A motor's encoder needs a splash-proof cover that also carries the feedback connector. The datum is the rear plate's back face on the motor's axis, Z to the rear, Y up.

- The plate has a ring 43.8 mm across and 2.5 mm high, and M3 threads at (±23.75, ±14.75).
- A 1 mm gasket between them is to be held at 0.8 mm. It must also be pressed round holes at (±14.75, ±23.75).
- The encoder is 41 mm across up to Z 14.6. Its wiring loop reaches Z 27.6.
- A riser 30.5 mm square sits on a flat at Y 28.5, centred on Z 15. It needs a 12 mm lead hole and three M3 threads, 8.5 mm to each side and behind.
- A long key must pass along (±23.57, ±23.57).

There is room to Z 30.9. We make 3,000 a year.

A deep, thin-walled box with feet suits die casting in A380. All its draft runs along Z, so the tool needs no slides.

The riser's foot ends at Z 30.25, and the cover ends at 30.3. The inside reaches Z 27.8, just past the wiring loop. The side walls start at 2 mm. The roof starts at 3.8 mm and is about 4.3 mm at the riser's side screws, which gives their threads depth.

Draft would tilt the riser's seat by about 0.5 mm over the length, so the top is cast 0.8 mm high and milled flat.

Four feet stand 0.8 mm proud of the gasket face and rest on the plate, so they set the squeeze. Blind wells at the four tie holes core out the thick corners, and their rims press the gasket there. Behind the ears, the sides are relieved to clear the screw heads, and the corners stay open for the key.

The part in CadQuery (millimetres):

```python
"""Cover. Z 0 is its gasket face, 0.8 behind the rear plate's back face."""

import math
import cadquery as cq

M3, M3_CLEAR = 3, 3.4
FLANGE_T = 7
TIE_X, TIE_UP = 29.5 / 2, 47.5 / 2
BODY_W, HOUSING_L = 57, 112
LOBE_R = BODY_W / 2 - TIE_UP
FLUTE, FLUTE_R = 19, 4.5  # 4.5 clear round the long key's line when coated: the ISO 4762 M5 head that it turns takes 4.25
PLATE_Y, PLATE_T = FLANGE_T + HOUSING_L, 5.5
GASKET_GAP = 0.8
GASKET_PLAY = 0.5
COVER_Y, COVER_L = PLATE_Y + PLATE_T + GASKET_GAP, 29.5
COVER_DRAFT = 1
EAR_T, CHEEK_FLAT, CHEEK_R, RELIEF_R, COVER_EDGE = 4.5, 7, 4, 6, 1
COVER_WALL, COVER_ROOF, COVER_END, ROOM_DRAFT = 2, 3.8, 2.5, 2
ROOF_STOCK = 0.8  # cast on top and milled flat for the riser
WELL_D, WELL_L, WELL_WALL, WELL_CORNER, WELL_ROOT = 5.5, 20, 1.3, 2.9, 2  # the wells' rims press the gasket round the tie screws' holes
FOOT_UP = 11.5  # the ears stand on the rear plate and so set the gasket's squeeze
FEEDBACK_Y = 139.5
LEAD_HOLE = 12
RISER_SCREW_R = 8.5
RISER_SCREWS = [(-RISER_SCREW_R, 0), (RISER_SCREW_R, 0)]
EARTH_SCREW = (0, RISER_SCREW_R)


def lean(height, draft):
    return height * math.tan(math.radians(draft))


def four(x, y):
    return [(x, y), (-x, y), (-x, -y), (x, -y)]


TIE_HOLES = four(TIE_X, TIE_UP)
COVER_HOLES = four(TIE_UP, TIE_X)


def turns(corners):
    """Where the outline enters, rounds and leaves each corner (x, y, radius). A corner without a radius is sharp."""
    for before, corner, after in zip(corners[-1:] + corners[:-1], corners, corners[1:] + corners[:1]):
        at, radius = cq.Vector(*corner[:2]), corner[2] if len(corner) > 2 else 0
        back, on = (cq.Vector(*before[:2]) - at).normalized(), (cq.Vector(*after[:2]) - at).normalized()
        half = math.acos(back.dot(on)) / 2
        reach = radius / math.tan(half)
        middle = at + (back + on).normalized() * (radius / math.sin(half) - radius)
        yield at + back * reach, middle, at + on * reach


def outline(corners, workplane):
    bends = list(turns(corners))
    at = bends[0][0]
    path = workplane.moveTo(at.x, at.y)
    for start, middle, end in bends:
        if (start - at).Length > 1e-6:
            path = path.lineTo(start.x, start.y)
        if (end - start).Length > 1e-6:
            path = path.threePointArc(middle, end)
        at = end
    return path.close()


def half_section(corners):
    """Corners as (radius, z), to be revolved about Z."""
    return outline(corners, cq.Workplane("XZ"))


def both_sides(right):
    return right + [(-x, *rest) for x, *rest in reversed(right)]


def both_halves(upper):
    return [(x, -y, *rest) for x, y, *rest in reversed(upper)] + upper


BODY_CORNERS = both_sides(both_halves([(BODY_W / 2, FLUTE, LOBE_R), (FLUTE, FLUTE, FLUTE_R), (FLUTE, BODY_W / 2, LOBE_R)]))


def cover_side(inset):
    """The cover behind its ears: a narrow cheek, and reliefs that clear the screw heads."""
    slope = math.asin((FLUTE + RELIEF_R + CHEEK_R - BODY_W / 2) / (RELIEF_R + CHEEK_R))
    reach = math.tan(math.pi / 4 - slope / 2)
    relief_up = CHEEK_FLAT + (RELIEF_R + CHEEK_R) * math.cos(slope)
    cheek = (BODY_W / 2 - inset, CHEEK_FLAT + (CHEEK_R - inset) * reach, CHEEK_R - inset)
    relief = (FLUTE - inset, relief_up - (RELIEF_R + inset) * reach, RELIEF_R + inset)
    return both_halves([cheek, relief])


def cover_corners(inset, top):
    return both_sides([(FLUTE - inset, inset - BODY_W / 2, LOBE_R - inset), *cover_side(inset), (FLUTE - inset, top, LOBE_R - inset)])


def room_corners():
    """The cover's inside, which passes round the four wells."""
    x, up = TIE_X - WELL_D / 2 - WELL_WALL, TIE_UP - WELL_D / 2 - WELL_WALL
    side = both_halves(cover_side(COVER_WALL)[2:] + [(FLUTE - COVER_WALL, up, WELL_ROOT), (x, up, WELL_CORNER)])
    return both_sides([(x, COVER_WALL - BODY_W / 2, WELL_ROOT), *side, (x, BODY_W / 2 - COVER_ROOF, WELL_ROOT)])


FOOT_CORNER = (FLUTE + GASKET_PLAY / 2, FOOT_UP + GASKET_PLAY / 2, RELIEF_R - GASKET_PLAY / 2)
GASKET_RECESS = both_sides(both_halves([(BODY_W / 2 + 1, FOOT_CORNER[1]), FOOT_CORNER, (FOOT_CORNER[0], BODY_W / 2 + 1)]))


def roof(at):
    """The cover's top face under the riser, with the riser's own x and y."""
    return cq.Workplane(cq.Plane(origin=(0, BODY_W / 2, at), xDir=(-1, 0, 0), normal=(0, 1, 0)))


def from_sole(corners):
    return outline(corners, cq.Workplane("XY", origin=(0, 0, -GASKET_GAP)))


def cover_casting():
    length = GASKET_GAP + COVER_L
    shell = (
        from_sole(cover_corners(0, BODY_W / 2 + ROOF_STOCK))
        .extrude(length, taper=COVER_DRAFT)
        .faces(">Z").edges().fillet(COVER_EDGE)
    )
    ears = from_sole(BODY_CORNERS).extrude(GASKET_GAP + EAR_T, taper=COVER_DRAFT)
    room = (
        from_sole(room_corners())
        .extrude(length - COVER_END, taper=ROOM_DRAFT)
        .faces(">Z").edges().fillet(COVER_EDGE)
    )
    casting = shell.union(ears).cut(room)
    well = half_section(
        [(0, 0), (WELL_D / 2, 0), (WELL_D / 2 - lean(WELL_L, ROOM_DRAFT), WELL_L, COVER_EDGE), (0, WELL_L)]
    ).revolve(360, (0, 0, 0), (0, 1, 0))
    for x, y in TIE_HOLES:
        casting = casting.cut(well.translate((x, y, -GASKET_GAP)))
    return casting


stock = roof(0).rect(2 * BODY_W, 2 * BODY_W).extrude(BODY_W)
recess = outline(GASKET_RECESS, cq.Workplane("XY")).extrude(-GASKET_GAP)
cover_holes = cq.Workplane("XY").pushPoints(COVER_HOLES).circle(M3_CLEAR / 2).extrude(COVER_L, both=True)
riser_holes = (
    roof(FEEDBACK_Y - COVER_Y)
    .circle(LEAD_HOLE / 2)
    .pushPoints([*RISER_SCREWS, EARTH_SCREW])
    .circle(M3 / 2)
    .extrude(-BODY_W / 4)
)

result = cover_casting().cut(stock).cut(recess).cut(cover_holes).cut(riser_holes)
```
